The machine's control board needs a case on the flat back of a column 48 wide, with a 1.5 mm plate between. Datum: middle of the case's face on that plate, x along the column, y toward the ports, z away from the column.

The column has M4 threads 6 deep at x ±104, y ±12. The board is 194 x 38 x 1.6 and lies from z 3 to 4.6, with 3.2 holes at y −13, x −86, 0 and 86. Its sockets are already soldered on, stand up from z 4.6 and have their mouths at y 22:

- x 84, 63, 42, 21, 0, −21: 15.6 wide, 7.4 high
- x −84: USB; allow the same 15.6 x 7.4 for its plug
- x −42: 19 x 6.6
- x −63: 11.6 x 11.2

The plug at x 84 has a body 9 high, centred on its socket. Loads are only plugs pushed in by hand. Wood dust is about. 10,000 a year.

A box with nine openings, posts and screw tubes comes out of one die, so it is cast in A380, 228 x 46 x 28, with 2 mm walls and a sill that stands out 1 under the ports.

It is open toward the column. Three posts hang from the roof to z 4.6; the board lies against them and is screwed on from the open side. Behind the sill the port windows are open to the rim, because the sockets are already on the board and must drop in with it. Each clears its socket by 0.3 a side at the socket's top. The windows' sides lean 3.5 degrees, so that the core draws out of them; above the sill their outer 0.6 is shaped by one slide, which pulls toward +y. The window at x 84 is 0.8 higher for its taller plug.

Without the sill, a gap 4.6 high and 14 to 21 wide under each socket would let wood dust in past the board's edge. The sill is 3.5 high and runs in front of all nine windows, from y 22.4 to 24. The sockets drop in behind it with 0.3 to spare, and the plug at x 84, whose body reaches down to z 3.8, passes 0.3 above it. That leaves 1.1 open under the sockets, and slits of 0.3 to 1.2 round them, so fine dust can still get in. Before the case is made, the USB window also needs a rubber stopper for when its plug is out; the model still lacks it.

Four tubes run the full height, so M4 x 35 screws clamp metal and not the roof: 28 + 1.5 leaves 5.5 in the column's thread.

The weakest place is the web between the windows at x −21 and −42, 1.7 wide at the rim.

The part in FreeCAD (millimetres):

```python
"""Controller case."""

import math
import FreeCAD as App
import Part
from FreeCAD import Vector

MOUNT_PITCH = 24
BOARD_T = 1.6
CONTROLLER_ROWS = (-88, 120)
CONTROLLER = (228, 46, 28)
CONTROLLER_POSTS = [(x, -13) for x in (-86, 0, 86)]
PORT_PITCH = 21
PORTS = {name: (4 - k) * PORT_PITCH for k, name in enumerate(("head", "x", "y", "z", "add-on", "screen", "bed", "power"))}
USB_X = -4 * PORT_PITCH
BUS = (15.6, 7.4)  # width and height
CONNECTORS = {"head": BUS, "x": BUS, "y": BUS, "z": BUS, "add-on": BUS, "screen": BUS,
              "bed": (19, 6.6), "power": (11.6, 11.2)}
CONTROLLER_PORTS = {PORTS[name]: kind for name, kind in CONNECTORS.items()}
CONTROLLER_WINDOWS = {**CONTROLLER_PORTS, USB_X: BUS}
CASE_WALL = 2
CASE_BOARD_Z = 3
PORT_PLAY = 0.3
SILL_X, SILL_Y, SILL_TOP = 95, (22.4, 24), 3.5  # it passes in front of the sockets and under the plugs
PITCH = {3: 0.5}
CLEAR = {4: 4.5}
SHUT_OFF = 3.5  # the lean of a window's sides, so that the core draws out
Z = Vector(0, 0, 1)
SIDES = (-1, 1)


def tan(degrees):
    return math.tan(math.radians(degrees))


def grid(a, b):
    """The four corners of an a by b pattern."""
    return [(i * a / 2, j * b / 2) for i in SIDES for j in SIDES]


def rounded_rectangle(length, width, r, z):
    """A centred rectangle with round corners, at height z."""
    x, y = length / 2 - r, width / 2 - r
    corners = [(x, y, 0), (-x, y, 90), (-x, -y, 180), (x, -y, 270)]
    arcs = [Part.makeCircle(r, Vector(a, b, z), Z, start, start + 90) for a, b, start in corners]
    edges = []
    for k, arc in enumerate(arcs):
        following = arcs[(k + 1) % 4]
        edges += [arc, Part.makeLine(arc.Vertexes[-1].Point, following.Vertexes[0].Point)]
    return Part.Wire(edges)


def prism(length, width, r, height, draft):
    """A rounded block that stands on z = 0; it narrows toward the top by the draft."""
    inset = height * tan(draft)
    return Part.makeLoft([rounded_rectangle(length, width, r, 0),
                          rounded_rectangle(length - 2 * inset, width - 2 * inset, r - inset, height)], True, True)


def pins(points, r, z0, z1, draft):
    """Round bosses of radius r at z0, narrowing toward z1."""
    return [Part.makeCone(r, r - (z1 - z0) * tan(draft), z1 - z0, Vector(x, y, z0), Z) for x, y in points]


def edges_at(part, z):
    """The edges that lie flat at height z."""
    return [e for e in part.Edges if abs(e.CenterOfMass.z - z) < 1e-4]


CONTROLLER_SCREWS = grid(CONTROLLER_ROWS[1] - CONTROLLER_ROWS[0], MOUNT_PITCH)
POST_Z = CASE_BOARD_Z + BOARD_T


def case_outside(size):
    case = prism(size[0], size[1], 3, size[2], 1.2)
    return case.makeFillet(1.5, edges_at(case, size[2]))


def port_windows(size, ports):
    """Open to the rim behind the sill; each clears its socket by PORT_PLAY at the socket's top."""
    windows = []
    y = size[1] / 2 - 4
    for x, (w, h) in ports.items():
        top = POST_Z + h
        height = top + (1.2 if x == PORTS["head"] else 0.4)
        a = w / 2 + PORT_PLAY + top * tan(SHUT_OFF)
        b = a - height * tan(SHUT_OFF)
        profile = Part.makePolygon([Vector(x - a, y, 0), Vector(x + a, y, 0), Vector(x + b, y, height),
                                    Vector(x - b, y, height), Vector(x - a, y, 0)])
        windows.append(Part.Face(profile).extrude(Vector(0, 6, 0)))
    return windows


def case_casting(size, tubes, tube_r, posts, ports):
    length, width, height = size
    roof = height - CASE_WALL
    case = case_outside(size).cut(prism(length - 2 * CASE_WALL, width - 2 * CASE_WALL, 2.2, roof, 2.3))
    bosses = pins(tubes, tube_r, 0, roof, -2) + pins(posts, 2.7, POST_Z, roof, -2)
    case = case.fuse(bosses).removeSplitter()
    case = case.makeFillet(0.8, edges_at(case, roof))
    return case.cut(port_windows(size, ports))


def port_sill():
    """A strip along the rim, which keeps dust out under the sockets; its inner side leans with the core."""
    lean = SILL_TOP * tan(1.2)
    y0, y1 = SILL_Y
    side = Part.makePolygon([Vector(-SILL_X, y0, 0), Vector(SILL_X, y0, 0),
                             Vector(SILL_X - lean, y0 - lean, SILL_TOP), Vector(-SILL_X + lean, y0 - lean, SILL_TOP),
                             Vector(-SILL_X, y0, 0)])
    return Part.Face(side).extrude(Vector(0, y1 - y0, 0))


def controller_casting():
    case = case_casting(CONTROLLER, CONTROLLER_SCREWS, 3.9, CONTROLLER_POSTS, CONTROLLER_WINDOWS)
    return case.fuse(port_sill()).removeSplitter()


def clearance(m, depth, x, y):
    """A clearance hole up through the case."""
    return Part.makeCylinder(CLEAR[m] / 2, depth + 0.6, Vector(x, y, -0.3), Z)


def tapped(m, depth, x, y, z):
    """A blind thread is drilled three pitches deeper."""
    core = m / 2 - PITCH[m] / 2
    deep = depth + 3 * PITCH[m]
    thread = Part.makeCylinder(m / 2, depth + 0.3, Vector(x, y, z - 0.3), Z)
    drilled = Part.makeCylinder(core, deep, Vector(x, y, z), Z)
    tip = Part.makeCone(core, 0, core * tan(31), Vector(x, y, z + deep), Z)
    return thread.fuse([drilled, tip]).removeSplitter()


def make_controller_case():
    holes = [clearance(4, CONTROLLER[2], x, y) for x, y in CONTROLLER_SCREWS]
    holes += [tapped(3, 6, x, y, POST_Z) for x, y in CONTROLLER_POSTS]
    return controller_casting().cut(holes)


result = make_controller_case()
Part.show(result)
```
